This part ties together the tops of two lift posts in a vehicle's cabinet and carries the lift's drive. Datum: the lifting screw's axis; x rearward, y sideways.

- Posts: M8 threads at x = ±14, y = ±301.5.
- Reducer, standing on top: pilot 50, four M5 on a 70 circle at 45°.
- The roof sheet lies flat on top, cut out round the reducer. The mast above it is held by M8 screws at x = −43, −5 and 33, y = ±118.
- Cable grommets for 36 mm holes: x = −7, y = ±64.
- A switch body hangs through at x −11 to 37, y 149 to 201.
- A rear panel is screwed to the rear edge at y = 0 and ±135.
- The cabinet is lowered over the plate and allows x up to 48 and y = ±318. Beyond y = ±252 its rear edges turn in, and pass at x = 47 on the way down.
- Rubber buffers (M6) at y = ±242 stop the 52 kg carriage. Thrust is 3,400 N rated, 7,500 N peak.
- 150 a year.

Everything meets in one plane, so a 10 mm plate, 632 × 110, serves all of it. Aluminium 6061-T6 laser cuts well and takes the many threads. The 50 mm seat is bored afterwards, because it centres the reducer over the screw. The post screws are countersunk, so the roof lies flat.

The switch needs a notch, and there only a strip 47 mm wide remains. When the carriage meets the buffers, each pushes up 59.5 mm inside its post. At rated thrust the strip sees (3,400 − 510) / 2 × 59.5 / 783 = 110 MPa.

At the 7,500 N peak it would see 265 MPa, close to the alloy's yield. I accept this only with the drive's thrust limited near the top.

The rear edge takes M5 threads in its 10 mm thickness. The plate stays bare.

CAD program (CadQuery, mm):

```python
"""Head plate. The origin is the vehicle's, at floor level: the lifting screw's axis is at x = -245, y = 0, and the plate's underside at z = 1338."""

import math
import cadquery as cq

BOTH = (1, -1)
CLEAR = {3: 3.4, 4: 4.5, 5: 5.5, 6: 6.6, 8: 9}  # ISO 273 clearance holes
SINK = 2.24  # ISO 10642 head, in thread diameters
SHEET = 2
FIT_GAP = 1.5  # between the cabinet and all that it is lowered over
SIDE = 320
FRAME_Y = SIDE - SHEET - FIT_GAP
PILOT = 50
SERVO_PCD = 70
BACK = -195
ROOF_Z = 1350
UNDER_ROOF = ROOF_Z - SHEET
PANEL_Y = 220
ISOLATOR_X, ISOLATOR_Y = -232, 175  # the switch, on the roof beside the mast
RISER_X, RISER_Y, RISER_D = -252, 64, 36  # two cable ways into the mast
LIFT_X = BACK - 50
COLUMN_T = 30
LIFT_PLATE = 10
COLUMN_Y = FRAME_Y - COLUMN_T / 2
PAD_T = 12
PAD_MILLED = 3.5
SEAT_Y = FRAME_Y - COLUMN_T - PAD_T + PAD_MILLED
HEAD_Z = UNDER_ROOF - LIFT_PLATE
GUIDE_H = 30
FORK_T = 12
FORK_Y = SEAT_Y - GUIDE_H - FORK_T / 2


def grid(dx, dy, x=0, y=0):
    return [(x + i * dx / 2, y + j * dy / 2) for i in BOTH for j in BOTH]


BUFFERS = [(LIFT_X, s * FORK_Y) for s in BOTH]
RISERS = [(RISER_X, s * RISER_Y) for s in BOTH]
SERVO_SQUARE = SERVO_PCD / math.sqrt(2)
HEAD_SCREWS = grid(28, 2 * COLUMN_Y, LIFT_X)
LIFT_REDUCER_SCREWS = grid(SERVO_SQUARE, SERVO_SQUARE, LIFT_X)
REAR_PANEL_SCREWS = [(y, HEAD_Z + LIFT_PLATE / 2) for y in (-135, 0, 135)]
MAST_SCREWS = [(x, s * 118) for x in (-288, -250, -212) for s in BOTH]

LIFT_FRONT, LIFT_REAR = LIFT_X - 62, BACK - SHEET


def lift_plate(half):
    """The plate's outline. The rear panel lies on its middle; its ends stay clear of the cabinet's returns."""
    relieved = LIFT_REAR - FIT_GAP - 1
    corners = [(LIFT_FRONT, half), (relieved, half), (relieved, PANEL_Y + 10), (LIFT_REAR, PANEL_Y)]
    return corners + [(x, -y) for x, y in reversed(corners)]


# room for the isolator
isolator_room = (
    cq.Workplane("XY", origin=(ISOLATOR_X + 20, ISOLATOR_Y, HEAD_Z))
    .rect(96, 58)
    .extrude(LIFT_PLATE)
    .edges("|Z")
    .fillet(3)
)

rear_panel_holes = (
    cq.Workplane("YZ", origin=(BACK, 0, 0))
    .pushPoints(REAR_PANEL_SCREWS)
    .circle(5 / 2)
    .extrude(-15)
)

plate = (
    cq.Workplane("XY", origin=(0, 0, HEAD_Z))
    .polyline(lift_plate(FRAME_Y - 0.5))
    .close()
    .extrude(LIFT_PLATE)
    .edges("|Z and (>Y or <Y)")
    .fillet(6)
    .cut(isolator_room)
    .faces(">Z")
    .workplane(origin=(0, 0, 0))
    .pushPoints(RISERS)
    .hole(RISER_D)
    .pushPoints([(LIFT_X, 0)])
    .hole(PILOT)
    .pushPoints(LIFT_REDUCER_SCREWS)
    .hole(CLEAR[5])
    .pushPoints(HEAD_SCREWS)
    .cskHole(CLEAR[8], SINK * 8, 90)
    .pushPoints(MAST_SCREWS)
    .hole(8)
    .pushPoints(BUFFERS)
    .hole(6)
    .cut(rear_panel_holes)
)

result = plate
```
